Choose the phase conductor for a closed, unvented busbar enclosure: 630 A continuous in 40 °C surroundings, and 20 kA for one second with a 40 kA peak. Three run parallel at 60 mm centres. Clip-on terminals may hook on anywhere between supports; they accept flat bars 12 to 30 mm wide and 5 or 10 mm thick.

From the middle of the enclosure, supports stand at 35 and 285 mm to each side, and joint faces lie at 320 mm. The bar must stay inside those faces, yet leave at least 20 mm free beyond the outer supports, which are 14.6 mm wide, for linking to the next section. Supports will be shaped to suit the section, and clamp it without holes. Total loss for the three should stay under 50 W cold. 9,000 a year.

Low loss in a closed box calls for the largest section the terminals accept: 30 x 10 mm in ETP copper. At 300 mm² the current density is 2.1 A/mm². Each bar has about 37 µΩ, so three lose 3 x 630² x 37 µΩ = 44 W; a 5 mm bar would double that.

The peak pushes neighbouring phases apart with 5.3 N/mm. Over the 250 mm span, taken as simply supported, the bending stress is 5.3 x 250² / 8 / 1,500 mm³ = 28 MPa, low for drawn copper.

It is drawn flat stock, sawn square to 638 mm. That keeps each end 1 mm inside the joint face and leaves 27 mm beyond the outer support. There are no holes, so terminals can sit anywhere between supports and the section is never reduced. Long edges keep the stock's 0.5 mm radius; sawn ends get a 0.3 mm edge break.

The model, in build123d:

```python
"""Phase bar."""

from build123d import *

BAR_L, BAR_T, BAR_R = 638, 10, 0.5  # they end 1 inside the flange faces, where couplers join them to the next box's
BAR_BREAK = 0.3  # on the sawn edges
PHASE_W = 30
width = PHASE_W

with BuildPart() as bar:
    with BuildSketch(Plane.YZ):
        RectangleRounded(width, BAR_T, BAR_R)
    extrude(amount=BAR_L / 2, both=True)
    chamfer(bar.faces().filter_by(Axis.X).edges(), BAR_BREAK)

result = bar.part
```
